Dummy thruster nozzles stick out from two sides of a satellite display model, within visitors' reach. Design one.

- It stands square on a flat metal plate of 50 by 36 mm.
- An M4 screw comes through the plate's middle from behind and stands 9 mm out of it. Nothing else holds the nozzle.
- It must not reach further than the caps on the folded wings beside it, 69 mm out from the plate.
- It should read as a small rocket nozzle, open at its mouth, in bare metal.
- A visitor may pull or push its mouth in any direction with 100 N, and it must not bend or break.
- The model is shown indoors. Four nozzles a year.

A nozzle is round, so I turn it from 6061-T6 bar and leave it bare. It is 52 mm long, 17 mm inside that limit. The mouth is 20 mm across and tapers to a 9 mm neck, which stands on the plate.

A 16 mm recess, 8 mm deep, makes the mouth look hollow and leaves a 2 mm rim. The neck has a blind M4 thread, 10 mm deep with the core drilled about 2 mm deeper, so the 9 mm of screw clamps before it bottoms.

The neck is the nozzle's own weak section. A push of 100 N across the mouth gives 100 × 52 = 5,200 N mm at the plate. With the thread's hole through it, a 9 mm neck has a section modulus of 69 mm³, so it sees about 76 MPa, under a third of the alloy's yield.

The screw alone holds the neck down. Tipping about the neck's edge, 4.5 mm from the screw's middle, the same push pulls on it with 5,200 / 4.5, about 1,160 N. Over the 8.78 mm² of an M4 thread that is 132 MPa, about a fifth of the 640 MPa at which a class 8.8 screw yields. It must be kept tight, as a slack screw would be bent too.

The model, in FreeCAD:

```python
"""Side nozzle, drawn with its mouth at z = 0; the neck's end, which stands on the plate, is at z = 52."""

import FreeCAD as App
import Part
from FreeCAD import Vector

PITCH = {4: 0.7, 5: 0.8, 6: 1, 10: 1.5}
STUD_THREAD = 10
SIDE_NOZZLE = [(20, 0), (20, 4), (9, 42), (9, 52)]
SIDE_BELL = (16, 8)
UP = Vector(0, 0, 1)
DOWN = Vector(0, 0, -1)


def hole(place, d, depth, direction=DOWN):
    return Part.makeCylinder(d / 2, depth, place, direction)


def tapped(place, d, depth):
    """Blind threads, with the core drilled three pitches deeper."""
    return [hole(place, d, depth), hole(place, d - PITCH[d], depth + 3 * PITCH[d])]


def turned(profile):
    """The half section of a turned piece, revolved about z."""
    points = [(0, profile[0][1]), *((d / 2, z) for d, z in profile), (0, profile[-1][1])]
    points.append(points[0])
    section = Part.Face(Part.makePolygon([Vector(x, 0, z) for x, z in points]))
    return section.revolve(Vector(0, 0, 0), UP, 360)


def height(profile):
    return profile[-1][1]


part = turned(SIDE_NOZZLE)
part = part.cut(hole(Vector(0, 0, 0), *SIDE_BELL, direction=UP))
for cutter in tapped(Vector(0, 0, height(SIDE_NOZZLE)), 4, STUD_THREAD):
    part = part.cut(cutter)

result = part.removeSplitter()
Part.show(result)
```
